- Carries a lamp's shade on its neck, lets it roll, and leads the mains cord into it.
- Datum: the shade's axis; x runs out along the stem.
- Shade: round housing, 33.5 mm outer radius, 0.7 mm sheet. It has a 10.3 mm hole on the stem's axis and 3.2 mm holes 9.25 mm above and below. M3 screws go in from outside to a bracket within, whose two tapped collars reach out to x = 32.7. Its flat wall starts at x = 31.7 and has a 10.3 mm hole on the same axis.
- Bearing: two clamped halves grip a 10 mm journal from x = 63 to 75 with 130 N each. Past both ends, 6.5 mm radius is free out to x = 60 and 78, between two plates 13 mm apart, except for fixed teeth that fill 50 degrees below the journal.
- Roll must stop after 270 degrees on those teeth, and the stem must not pull out.
- Cord: flat, up to 3.8 x 6.3 mm, in push-in bushes 7.5 mm across at both mouths.
- The head weighs 0.28 kg. In full view.
- 30,000 a year.

A curved flange, a hollow tube and stop lugs in one visible piece make this a zinc die casting, chromed. The flange is 25 x 15 mm and 2 thick, curved to the housing's 33.5 mm radius, so the two screws pull thin sheet against a matching face. A tapered nose goes 2.5 mm in through the 10.3 mm hole and carries the cord past the sheet's edge.

The journal runs from x = 60 to 78, cast at 9.95 mm to leave room for plating. A lug at each end, 2.6 mm long and 40 degrees wide, stands out to 6.2 mm. The lugs lie either side of the gripped length, so the stem can't pull out, and against 50 degrees of teeth they leave 270 degrees of roll. The bore is 7.5 mm at both mouths for the bushes, which leaves at least a 1.2 mm wall in the journal. Without draft over its 47 mm, the casting would seize on the die's core. So the bore tapers by 0.5 degrees a side from each mouth, to 7.1 mm in the middle, which still passes the 6.3 mm cord. Over the bushes' 5 mm it narrows by only 0.09 mm, which their ribs take up. A 12.4 mm collar stands at the journal's root.

CAD program (CadQuery, mm):

```python
"""Neck stem."""

import math

import cadquery as cq

LINER_D = 7.5
STEM_D = 10
STEM_REACH = 69
STEM_COLLAR_D = 12.4
STEM_COLLAR_L = 1.5
FLANGE_L, FLANGE_W, FLANGE_T, FLANGE_PITCH, FLANGE_HOLE = 25, 15, 2, 18.5, 3.2
JOURNAL_D, JOURNAL_L, PLATING = 10, 18, 0.05  # the journal is cast under size for its chrome
BEARING_DRAFT = 1.5
BORE_DRAFT = 0.5  # a side, from each mouth
NOSE_L = 2.5
LUG_L = 2.6
LUG_ANGLE = 20
CAP_R = 33.5
FLANGE_SCREWS = [-FLANGE_PITCH / 2, FLANGE_PITCH / 2]

STEM_START, STEM_END = CAP_R - NOSE_L, STEM_REACH + JOURNAL_L / 2

shoulder = STEM_END - JOURNAL_L
stem = (
    cq.Workplane("YZ")
    .slot2D(FLANGE_L, FLANGE_W, 90)
    .pushPoints([(0, z) for z in FLANGE_SCREWS])
    .circle(FLANGE_HOLE / 2)
    .extrude(CAP_R + FLANGE_T)
    .intersect(cq.Workplane("XY").circle(CAP_R + FLANGE_T).extrude((FLANGE_L + 1) / 2, both=True))
)

for d, start, end in (
    (STEM_D, CAP_R, shoulder),
    (STEM_COLLAR_D, shoulder - STEM_COLLAR_L, shoulder),
    (JOURNAL_D - PLATING, shoulder, STEM_END),
):
    stem = stem.union(cq.Workplane("YZ", origin=(start, 0, 0)).circle(d / 2).extrude(end - start))

# the lugs stop the roll and keep the stem in
lug_r = STEM_COLLAR_D / 2
lug_y = lug_r * math.sin(math.radians(LUG_ANGLE))
lug_z = lug_r * math.cos(math.radians(LUG_ANGLE))
for x in (shoulder, STEM_END - LUG_L):
    stem = stem.union(
        cq.Workplane("YZ", origin=(x, 0, 0))
        .moveTo(0, 0)
        .lineTo(lug_y, lug_z)
        .threePointArc((0, lug_r), (-lug_y, lug_z))
        .close()
        .extrude(LUG_L)
    )

stem = stem.cut(cq.Workplane("XY").circle(CAP_R).extrude((FLANGE_L + 1) / 2, both=True))

nose = (
    cq.Workplane("YZ", origin=(CAP_R, 0, 0))
    .workplane(invert=True)
    .circle(STEM_D / 2)
    .extrude(NOSE_L, taper=BEARING_DRAFT)
)
# the die's two cores draw out at the mouths and meet in the middle
slope = math.tan(math.radians(BORE_DRAFT))
half = (STEM_END - STEM_START) / 2
bore = (
    cq.Workplane("XY")
    .moveTo(STEM_START - 1, 0)
    .lineTo(STEM_START - 1, LINER_D / 2 + slope)
    .lineTo(STEM_START + half, LINER_D / 2 - half * slope)
    .lineTo(STEM_END + 1, LINER_D / 2 + slope)
    .lineTo(STEM_END + 1, 0)
    .close()
    .revolve(360, (0, 0, 0), (1, 0, 0))
)

result = stem.union(nose).cut(bore)
```
